A robot arm with 1.7 m of reach stands on a column, and this part is the shaft between its foot plate and its head plate, 1,126 mm apart. The arm tilts the head with up to 841 N m in any direction and twists it with 802 N m; the shaft's bending should move the tool by less than 0.5 mm. The head plate is 200 mm square. Inside, a coil of air hose 158 mm across must hang freely. Cables enter through a 50 mm grommet in the middle of the front, 77 mm above the lower end, and go down through the foot plate. The arm's own cable and the air hose come up through the foot plate and leave through another grommet at the back, 971 mm up and, seen from the front, 40 mm to the left of the middle. Used indoors, 120 a year.

Stiffness sets the section, not strength. A square tube of 200 × 200 × 6 mm matches the head plate and leaves 188 mm inside for the hose coil.

At 841 N m the stress is only 3 MPa. The top tilts by 841 × 1.126 / EI = 0.16 mrad, which is 0.27 mm at 1.7 m. A tube of 100 mm with the same wall would move the tool by more than 2 mm, and the coil wouldn't fit.

S235 welds readily to both plates. The tube is sawn square at both ends, since the plates must lie parallel, then drilled and powder coated after welding.

The only other features are the two 50 mm holes for the grommets. Each takes a quarter of one wall's width, which hardly matters at this stress.

The model, in build123d:

```python
"""Column tube."""

import math
from build123d import *

DECK_TOP = 144
COLUMN, COLUMN_WALL, COLUMN_R, COLUMN_TOP = 200, 6, 12, 1305
COLUMN_FOOT_T = 15
COLUMN_HEAD_T = 20
COLUMN_BOTTOM = DECK_TOP + COLUMN_FOOT_T
COLUMN_LENGTH = COLUMN_TOP - COLUMN_HEAD_T - COLUMN_BOTTOM
GROMMET_D = 50
GROMMET_LOW = 236
GROMMET_HIGH = 1130


def tan(degrees):
    return math.tan(math.radians(degrees))


def frame(origin, z, x=None):
    return Plane(origin, x_dir=x, z_dir=z).location


def profile(*corners):
    """The half section of a turned piece, from corners (diameter, z) or (diameter, z, chamfer)."""
    spots, points = [Vector(c[0] / 2, c[1]) for c in corners], []
    for k, (corner, spot) in enumerate(zip(corners, spots)):
        sides = (spots[k - 1], spots[(k + 1) % len(spots)])
        points += [spot + (side - spot).normalized() * corner[2] for side in sides] if corner[2:] else [spot]
    with BuildSketch(Plane.XZ) as section:
        with BuildLine():
            Polyline(points, close=True)
        make_face()
    return section.sketch


def cut(places, *corners):
    """Sinks one hole of the given half section at each place."""
    tool = Solid.revolve(profile(*corners).face(), 360, Axis.Z)
    with Locations(places):
        add(tool, mode=Mode.SUBTRACT)


def drilled(places, d, depth, point=False):
    cut(places, (0, 0), (d, 0), (d, -depth), (0, -depth - point * d / 2 * tan(31)))


def box_section(width, height, wall, radius=None):
    radius = radius or 2 * wall
    with BuildSketch() as section:
        RectangleRounded(width, height, radius)
        RectangleRounded(width - 2 * wall, height - 2 * wall, radius - wall, mode=Mode.SUBTRACT)
    return section.sketch


def grommet_places():
    return [frame((0, -COLUMN / 2, GROMMET_LOW - COLUMN_BOTTOM), (0, -1, 0)), frame((-40, COLUMN / 2, GROMMET_HIGH - COLUMN_BOTTOM), (0, 1, 0))]


with BuildPart() as tube:
    extrude(box_section(COLUMN, COLUMN, COLUMN_WALL, COLUMN_R), COLUMN_LENGTH)
    drilled(grommet_places(), GROMMET_D, COLUMN_WALL)

result = tube.part
```
